On deck a two-part propeller guard sits on a fixed 80 mm motor housing and must lift off by hand; this piece carries one half of it and locates that half on the housing. The housing has a groove 12.2 mm wide with a 74 mm root diameter and 1.5 mm chamfers at its edges, and a 3 mm dowel stands 4 mm out of the root at the top. The guard's 5 mm half disc lies on the piece's aft face with three 4.5 mm holes, 58 mm from the axis at 0 and ±56° from the half's middle; a latch presses the half onto the groove with 110 N, the neighbouring hinge starts 80 mm from the axis, and the two halves meet at the horizontal plane. Salt spray is usual, and both halves take the same piece, so twenty are needed a year.

The half has to find its groove by feel and never scratch the housing's coating. Acetal slides well and ignores salt water, and at twenty a year it is milled from plate and drilled in a jig.

The piece is a half collar, 12 mm thick, so it has 0.1 mm of play on each side in the groove. Its bore has the groove's own 37 mm radius over the middle 140°. Below that the sides run straight and open outward, so the mouth is about 77 mm wide and drops over the 74 mm root without force.

A 3.2 mm hole with a countersunk mouth finds the dowel and stops the guard from turning. The outside radius of 74 mm leaves 6 mm to the hinge. Three M4 threads run right through for the disc's screws. Each half ends 2 mm short of the parting plane, so the latch closes the bores on the groove and not the halves on each other.

The model, in build123d:

```python
"""Guard clamp. z runs forward along the housing's axis from the piece's aft face, and y points to the half's middle."""

import math
from functools import cache
from typing import NamedTuple
from build123d import *

GUARD_GAP = 2
CLAMP_X, CLAMP_R, CLAMP_HOLE_R, CLAMP_HOLES = (-955, -943), 74, 58, (0, 56, -56)
CLAMP_BORE_R = 37
CLAMP_FLARE = 20
GUARD_DOWEL = 8
COARSE = {3: 0.5, 4: 0.7, 5: 0.8, 8: 1.25}


def polar(r, angle):
    return r * math.cos(math.radians(angle)), r * math.sin(math.radians(angle))


class Bore(NamedTuple):
    """A hole that goes in at a place, along its -z. depth runs to the end of the full diameter."""

    at: Location
    d: float
    depth: float
    thread: float = 0
    pitch: float = 0
    tapped: float = 0
    sink: float = 0
    reamed: bool = False
    flat: bool = False


def tapped_through(at, size, wall, pitch=None):
    pitch = pitch or COARSE[size]
    return Bore(at, size - pitch, wall + 4.5 * pitch, size, pitch, wall + 2.5 * pitch)


def cutters(holes):
    """The room that each hole takes."""
    rooms = []
    for h in holes:
        r, mouth = h.d / 2, max(h.thread, h.d) / 2
        line = [(h.sink / 2 + 0.5, 0.5), (mouth, mouth - h.sink / 2)] if h.sink else [(mouth, 0.5)]
        line += [(mouth, -h.tapped), (r, -h.tapped)] if h.thread else []
        line += [(r, -h.depth), (0, -h.depth - (0 if h.flat else 0.6 * r)), (0, 0.5)]
        rooms.append(h.at * Solid.revolve(Face(Wire.make_polygon([(x, 0, z) for x, z in line])), 360, Axis.Z))
    return rooms


CLAMP_T = CLAMP_X[1] - CLAMP_X[0]
CLAMP_HOLES_XY = [polar(CLAMP_HOLE_R, 90 + angle) for angle in CLAMP_HOLES]
GUARD_CLAMP_HOLES = [*[tapped_through(Pos(x, y, CLAMP_T), 4, CLAMP_T) for x, y in CLAMP_HOLES_XY],
                     Bore(Pos(0, CLAMP_BORE_R, CLAMP_T / 2) * Rot(90, 0, 0), 3.2, GUARD_DOWEL / 2 + 1, sink=5.2)]


def clamp_plan():
    (side, high), mouth = polar(CLAMP_BORE_R, CLAMP_FLARE), CLAMP_BORE_R / polar(1, CLAMP_FLARE)[0]
    with BuildSketch() as plan:
        with BuildLine():
            ThreePointArc((side, high), (0, CLAMP_BORE_R), (-side, high))
            Polyline((-side, high), (-mouth, 0), (-CLAMP_R, 0))
            ThreePointArc((-CLAMP_R, 0), (0, CLAMP_R), (CLAMP_R, 0))
            Polyline((CLAMP_R, 0), (mouth, 0), (side, high))
        make_face()
        split(bisect_by=Plane.ZX.offset(GUARD_GAP))
    return plan.sketch


@cache
def make_guard_clamp():
    with BuildPart() as part:
        extrude(clamp_plan(), CLAMP_T, dir=(0, 0, 1))
        add(cutters(GUARD_CLAMP_HOLES), mode=Mode.SUBTRACT)
    return part.part


result = make_guard_clamp()
```
